Where two links of a robot arm meet, a ring of sunk screws lies open to dust and splashes. Design the cover that closes it.

- The screws lie in a land 87 mm in diameter and 12 mm wide, between shoulders 90 mm in diameter.
- Fourteen wells, 9 mm across, break the land. They leave about 1 mm of it on each side.
- On one of the two seams a housing turns past the land's edge with a gap of 0.5 mm, and the cover must not reach into it.
- It must go on after the screws are tightened, come off for service without tools that scratch paint, and keep out splashing water (IP54).
- It carries no load. People touch it.
- 800 a year, two per arm.

An endless elastic ring needs no fastening and no joint. Silicone suits it: it stays elastic for years, is pleasant to touch and can be coloured like the paint.

The free bore is 85.2 mm, so the ring stretches by 2 % on the 87 mm land. That grips the narrow strips beside the wells, yet the ring can still be rolled off by hand. Its width is 12 mm, the same as the land, because anything wider would rub on the turning housing.

The free outside is 90 mm, which makes a wall of 2.4 mm, stiff enough to bridge a 9 mm well. Once stretched, the ring stands roughly 0.9 mm above the shoulders.

The section is a plain rectangle, so rings are cut from extruded tube and need no mould.

The model, in CadQuery:

```python
"""Medium band."""

import cadquery as cq

BAND_RECESS, BAND_STRETCH = 1.5, 0.02

r = 45
band = 12
rim = r - BAND_RECESS
bore_r = rim - round(BAND_STRETCH * r, 1)

result = cq.Workplane("XY").circle(r).circle(bore_r).extrude(band)
```
